Four 16 mm ultraviolet tubes, 302 nm, lie side by side at 54 mm pitch, their axes 15 mm above a flat aluminium pan. Seen through the window above, the gaps between them look dark. The part wanted fills one gap, three to a lamp unit, and throws the light that falls there up to the window. It is fixed to the pan by 3 mm rivets whose heads stand 1.8 mm high and must pass under the tubes. Tube holders begin 144.5 mm either side of the tubes' middle. The air round it is warm, and the ultraviolet never stops while the lamps are lit.

Bare aluminium reflects 302 nm well, whereas white paint would absorb much of it and yellow. So I leave 5052-H32 sheet bright, 0.76 mm thick, laser-cut with three bends.

The shape is a low roof between two flat feet. Each slope is 13 mm wide and tilted 20 degrees towards its tube. Light from the tube's axis meets the middle of a slope at about 30 degrees to the pan. A flat pan would send it on at 30 degrees, towards the next tube; the tilt adds twice 20, so it leaves at 70 degrees, nearly straight up.

The ridge stands about 5.4 mm high. The piece is 50 mm wide, which leaves 4 mm to the next one, and 270 long, which ends 9.5 mm short of the holders. Two rivets, one in each foot, hold it. Sheet and head together are 2.6 mm high, and the tubes' undersides are at 7.

CAD program (FreeCAD, mm):

```python
"""Reflector."""

import math
import FreeCAD as App
import Part
from FreeCAD import Vector

REFLECTOR_L, REFLECTOR_W, REFLECTOR_V, REFLECTOR_ANGLE, REFLECTOR_T = 270, 50, 26, 20, 0.76
RIVET_HOLE = 3.1
REFLECTOR_HOLES = [Vector(s * 90, s * (REFLECTOR_W / 2 - 5), REFLECTOR_T) for s in (-1, 1)]


def fold(corners, start, end, t):
    """Sheet that runs from start to end along x; its middle passes through the corners and is bent at each."""
    points = [Vector(start, y, z) for y, z in corners]
    runs = [(b - a).normalize() for a, b in zip(points, points[1:])]
    normals = [Vector(0, -d.z, d.y) for d in runs]
    # from the middle to the mitred corners of the two faces
    miters = [(m + n) * (t / 2 / (1 + m.dot(n))) for m, n in zip(normals, normals[1:])]
    offsets = [normals[0] * (t / 2)] + miters + [normals[-1] * (t / 2)]
    left = [p + o for p, o in zip(points, offsets)]
    right = [p - o for p, o in zip(points, offsets)]
    outline = right + left[::-1]
    sheet = Part.Face(Part.makePolygon(outline + outline[:1])).extrude(Vector(end - start, 0, 0))

    # bend radius 1.5 * t in the middle of the sheet
    inside, outside = [], []
    for i in range(1, len(points) - 1):
        turns_left = runs[i - 1].cross(runs[i]).x > 0
        inside.append(left[i] if turns_left else right[i])
        outside.append(right[i] if turns_left else left[i])
    half = Vector((end - start) / 2, 0, 0)
    for radius, bends in ((t, inside), (2 * t, outside)):
        edges = [e for e in sheet.Edges if any((e.CenterOfMass - p - half).Length < 1e-4 for p in bends)]
        sheet = sheet.makeFillet(radius, edges)
    return sheet


def pierce(part, places, d, reach=4):
    return part.cut([Part.makeCylinder(d / 2, 2 * reach, p - Vector(0, 0, reach)) for p in places])


foot, ridge = REFLECTOR_T / 2, REFLECTOR_T / 2 + REFLECTOR_V / 2 * math.tan(math.radians(REFLECTOR_ANGLE))
section = [(-REFLECTOR_W / 2, foot), (-REFLECTOR_V / 2, foot), (0, ridge), (REFLECTOR_V / 2, foot), (REFLECTOR_W / 2, foot)]
reflector = fold(section, -REFLECTOR_L / 2, REFLECTOR_L / 2, REFLECTOR_T)
reflector = pierce(reflector, REFLECTOR_HOLES, RIVET_HOLE)

result = reflector
Part.show(result)
```
